Eight a year, two to a boat: a lengthwise stiffener for the inside of the 5 mm plate that forms the upper hull and deckhouse side.

- It runs from a 5 mm frame at x 6,200 (aft of the bow) to a bulkhead at x 10,300, through webs at x 7,350, 8,550 and 9,250.
- The plate leans inward by 22 degrees. Its outer face is 1,406 mm off the centreline at x 6,200, height 1,865; 1,389 at x 8,185, height 1,744; and 1,338 at x 10,300, height 1,614. It is flat from about x 7,100 aft and slightly curved forward of that.
- An air intake box hangs on the plate from x 7,850 to 8,520. Its lowest edge is about 1,775 high, and must stay free.
- The sea presses on the plate with 5 kPa. The stiffener carries a strip about 540 mm wide.

The longest span, 1,200 mm between webs, sets the section. The strip gives 0.005 x 540 = 2.7 N/mm, and 2.7 x 1,200² / 12 = 324 Nm. A bar 80 mm deep and 6 mm thick has 6,400 mm³, so it sees 51 MPa before the plate helps. Aluminium 5052-H32 keeps about 65 beside a weld.

The plate curves forward of x 7,100. A straight bar would have to be bent on edge there, so I cut the rib from sheet by laser, with the curve in its outline. It lies nearly flat, its outer edge on the plate and its inner edge 80 mm further in, measured square to the plate.

It falls aft by 3.5 degrees. At x 7,850 its top is 1,764 high, about 11 mm under the intake box, and the gap grows from there. One uncut length runs through slots in the webs.

CAD program (build123d, mm):

```python
"""Deckhouse rib. On the upper side, under the air intakes."""

import math
from build123d import *

FLARE = 12
TUMBLEHOME = 22
RAKE = 13
TRANSOM_X = 12200  # at the keel
SHELL_T = 5
TRANSOM_T = 12
KEEL_T = 10
FRAME_T = 5
SIDE_ROLL, SIDE_BANDS = (7300, -1310, 520), ((12000, 13.6), (30000, 5.25))
UPPER_ROLL, UPPER_TAPER, UPPER_BANDS = (7200, -1575, 1400), 0.045, ((13600, 14), (19900, 7.6))
RULING_LEAN = -0.25  # of the roll lines in the side plates
BULKHEADS = (1700, 3700, 5100, 7350, 10300)
FRAMES = (2600, 4400, 6200, 8550, 9250, 11400)
SIDE_RIB = (80, 6)
SIDE_RIBS = ((0, 1750, 3.8), (BULKHEADS[1], 1130, 2.8), (FRAMES[2], 1865, 3.5))  # x and z of the start, and the fall aft; the first starts on the stem, and the last lies on the upper side
GAP = 0.02
LAND = 10  # flat between two rolled bands


def sin(a):
    return math.sin(math.radians(a))


def cos(a):
    return math.cos(math.radians(a))


def tan(a):
    return math.tan(math.radians(a))


class Skin:
    """The outer face of a plate: flat, then rolled inward in bands (radius, angle) about lines along ruling.
    A place on it is s (along the middle of the plate, round the roll), w (along the roll lines) and a depth."""

    def __init__(self, origin, normal, thick, onward=(1, 0, 0), ruling=None, bands=()):
        self.origin, self.inward, self.thick, self.bands = Vector(origin), -Vector(normal).normalized(), thick, bands
        along = self.inward.cross(Vector(ruling)) if ruling else Vector(onward)
        along = (along - self.inward * along.dot(self.inward)).normalized()
        self.along = along * math.copysign(1, along.dot(Vector(onward)))
        self.plane = Plane(self.origin, self.along, self.inward)
        self.frame = [tuple(v) for v in (self.origin, self.along, self.plane.y_dir, self.inward)]
        self.runs = [(0, 0, 0, 0, 0)]  # s, a, b, heading, radius at the start of each flat or band
        s = a = b = turn = 0
        for radius, angle in bands:
            self.runs.append((s, a, b, turn, radius))
            a, b = a + radius * (sin(turn + angle) - sin(turn)), b + radius * (cos(turn) - cos(turn + angle))
            s, turn = s + math.radians(angle) * (radius - thick / 2), turn + angle
            self.runs.append((s, a, b, turn, 0))
            s, a, b = s + LAND, a + LAND * cos(turn), b + LAND * sin(turn)

    def profile(self, s, depth=0):
        s0, a, b, turn, radius = next((r for r in self.runs[::-1] if s >= r[0]), self.runs[0])
        if not radius:
            return a + (s - s0) * cos(turn) - depth * sin(turn), b + (s - s0) * sin(turn) + depth * cos(turn)
        now = turn + math.degrees((s - s0) / (radius - self.thick / 2))
        return a - radius * sin(turn) + (radius - depth) * sin(now), b + radius * cos(turn) - (radius - depth) * cos(now)

    def at(self, s, w, depth=0):
        a, b = self.profile(s, depth)
        return tuple(o + a * x + w * y + b * z for o, x, y, z in zip(*self.frame))

    def find(self, point):
        """s, w and depth of a point."""
        a, w, b = (sum((p - o) * k for p, o, k in zip(point, self.frame[0], axis)) for axis in self.frame[1:])
        for s0, a0, b0, turn, radius in self.runs[::-1]:
            ahead, deep = (a - a0) * cos(turn) + (b - b0) * sin(turn), (b - b0) * cos(turn) - (a - a0) * sin(turn)
            if ahead >= 0 and radius:
                return s0 + math.atan2(ahead, radius - deep) * (radius - self.thick / 2), w, radius - math.hypot(ahead, radius - deep)
            if ahead >= 0:
                return s0 + ahead, w, deep
        return a, w, b

    def depth(self, point):
        return self.find(point)[2]

    def half_breadth(self, x, z, depth=0):
        return root(lambda y: self.depth((x, -y, z)) - depth, 800)

    def height(self, x, y=0, depth=0):
        return root(lambda z: self.depth((x, y, z)) - depth, 300)

    def seat(self, point, out=0):
        """The plane that lies on the outer face next to a point, z outward and x aft."""
        s, w, _ = self.find(point)
        normal = Vector(self.at(s, w, -1)) - Vector(self.at(s, w))
        return Plane(self.at(s, w, -out), Vector(1, 0, 0) - normal * normal.X, normal)

    def other_side(self):
        """Where the same flat plate lies on the other side of the boat."""
        across = lambda v: Vector(v.X, -v.Y, v.Z)
        return Plane(across(self.origin + self.inward * self.thick), across(self.along), -across(self.inward)).location * self.plane.location.inverse()


def root(function, x):
    for _ in range(40):
        y = function(x)
        if abs(y) < 1e-6:
            break
        x -= max(-400, min(400, y * 0.01 / (function(x + 0.01) - y)))
    return x


def within(skin, by=0):
    """Butted against the other plate's inner face."""
    return lambda outer, inner: min(skin.depth(outer), skin.depth(inner)) - skin.thick - by


def reversed_limit(limit):
    return lambda outer, inner: -limit(outer, inner)


def over(axis, value):
    return lambda outer, inner: min(outer["xyz".index(axis)], inner["xyz".index(axis)]) - value


def under(axis, value):
    return lambda outer, inner: value - max(outer["xyz".index(axis)], inner["xyz".index(axis)])


def arc_centre(a, m, b):
    """The centre of the arc through three points; None if they lie in line."""
    p, q = complex(*m) - complex(*a), complex(*b) - complex(*a)
    twice = 2 * (p.conjugate() * q).imag
    return complex(*a) - 1j * (abs(p) ** 2 * q - abs(q) ** 2 * p) / twice if abs(twice) > 0.06 * abs(q) else None


def spile(skin, near, limits):
    """The edges of a plate in the flat, one list of arcs (start, middle, end) for each limit.
    A point among the limits says roughly where the next corners lie."""

    def clear(limit, s, w):
        f = lambda s, w: limit(skin.at(s, w), skin.at(s, w, skin.thick))
        return f(s, w) / math.hypot(f(s + 0.5, w) - f(s - 0.5, w), f(s, w + 0.5) - f(s, w - 0.5)) - GAP

    def corner(one, two, s, w):
        for _ in range(80):
            f, g = clear(one, s, w), clear(two, s, w)
            if abs(f) + abs(g) < 1e-5:
                return s, w
            fs, fw, gs, gw = clear(one, s + 1, w) - f, clear(one, s, w + 1) - f, clear(two, s + 1, w) - g, clear(two, s, w + 1) - g
            ds, dw = (g * fw - f * gw) / (fs * gw - fw * gs), (f * gs - g * fs) / (fs * gw - fw * gs)
            step = min(1, 400 / math.hypot(ds, dw))
            s, w = s + ds * step, w + dw * step
        raise ValueError(f"two edges don't meet near {skin.at(s, w)}")

    def between(limit, a, b):
        spot = lambda k: ((a[0] + b[0]) / 2 - k * (b[1] - a[1]) / math.dist(a, b), (a[1] + b[1]) / 2 + k * (b[0] - a[0]) / math.dist(a, b))
        return spot(root(lambda k: clear(limit, *spot(k)), 0))

    def arcs(limit, a, b):
        m = between(limit, a, b)
        centre, tests = arc_centre(a, m, b), (between(limit, a, m), between(limit, m, b))
        if centre is None:
            fair = all(arc_centre(a, p, b) is None for p in tests)
        else:
            fair = all(abs(abs(complex(*p) - centre) - abs(complex(*a) - centre)) < 0.04 for p in tests)
        return [(a, m, b)] if fair or math.dist(a, b) < 60 else arcs(limit, a, m) + arcs(limit, m, b)

    sides = []
    for item in limits:
        if callable(item):
            sides.append((item, near))
        else:
            near = item
    corners = [corner(sides[k - 1][0], limit, *skin.find(spot)[:2]) for k, (limit, spot) in enumerate(sides)]
    return [arcs(limit, corners[k], corners[(k + 1) % len(sides)]) for k, (limit, _) in enumerate(sides)]


def bow_line(a, m, b):
    return Edge.make_line(a, b) if arc_centre(a, m, b) is None else Edge.make_three_point_arc(a, m, b)


def blank(skin, near, limits):
    """The face of a plate, as it is cut in the flat."""
    face = Face(Wire([bow_line(*arc) for side in spile(skin, near, limits) for arc in side]))
    return face if face.normal_at().Z > 0 else -face


def rolled(skin, face):
    """A flat face, rolled onto its skin. The edges stay square to the plate."""
    box, fence = face.bounding_box(), []
    marks = [box.min.X - 50, *(run[0] for run in skin.runs[1:] if box.min.X - 50 < run[0] < box.max.X + 50), box.max.X + 50]
    with BuildPart() as slab:
        with BuildSketch(Plane(skin.at(0, box.max.Y + 50), skin.along, -skin.plane.y_dir)):
            with BuildLine():
                for depth in (0, skin.thick):
                    for a, b in zip(marks, marks[1:]):
                        add(bow_line(*(skin.profile(s, depth) for s in (a, (a + b) / 2, b))))
                for s in (marks[0], marks[-1]):
                    Line(skin.profile(s), skin.profile(s, skin.thick))
            make_face()
        extrude(amount=box.size.Y + 100)
    for edge in face.edges():
        count = max(6, round(edge.length / 50))
        spots = [edge.position_at(k / count) for k in range(count + 1)]
        rails = [Edge.make_spline([skin.at(p.X, p.Y, depth) for p in spots], parameters=list(range(count + 1))) for depth in (-5, skin.thick + 5)]
        fence.append(Face.make_surface_from_curves(*rails))
    parts = Compound(list(slab.part.solid().split(Shell(fence), Keep.ALL))).solids()
    return min(parts, key=lambda part: abs(part.volume - face.area * skin.thick))


def plate(skin, near, limits):
    """A plate on its skin, cut to its limits."""
    face = blank(skin, near, limits)
    if skin.bands:
        return rolled(skin, face)
    with BuildPart() as part:
        with BuildSketch(skin.plane):
            add(face)
        extrude(amount=skin.thick)
    return part.part


def facet(point, bearing, lean, thick):
    """A wall through a point. bearing: the way it faces, 0 forward, 90 to port, 180 aft; lean: inward from upright."""
    return Skin(point, (-cos(bearing) * cos(lean), -sin(bearing) * cos(lean), sin(lean)), thick, (sin(bearing), -cos(bearing), 0))


FORWARD = (-1, 0, 0)
SIDE = Skin(SIDE_ROLL, (0, -cos(FLARE), -sin(FLARE)), SHELL_T, FORWARD, (RULING_LEAN, -tan(FLARE), 1), SIDE_BANDS)
UPPER = Skin(UPPER_ROLL, (UPPER_TAPER, -cos(TUMBLEHOME), sin(TUMBLEHOME)), SHELL_T, FORWARD, (RULING_LEAN, sin(TUMBLEHOME), cos(TUMBLEHOME)), UPPER_BANDS)
TRANSOM = facet((TRANSOM_X, 0, 0), 180, -RAKE, TRANSOM_T)
AT_KEEL = under("y", -KEEL_T / 2)
SIDE_RIB_SKINS, SIDE_RIB_ENDS = (SIDE, SIDE, UPPER), (TRANSOM_X, TRANSOM_X, BULKHEADS[-1])


def side_rib_skin(k):
    x, z, fall = SIDE_RIBS[k]
    return facet((x, 0, z), 180, 90 - fall, SIDE_RIB[1])


k = 2

(x, z, _), skin, end = SIDE_RIBS[k], SIDE_RIB_SKINS[k], SIDE_RIB_ENDS[k]

result = plate(side_rib_skin(k), (x, -700, z), [over("x", x + FRAME_T) if x else AT_KEEL, within(skin), (end, -1300, z), under("x", end) if end < TRANSOM_X else within(TRANSOM), reversed_limit(within(skin, SIDE_RIB[0]))])
```
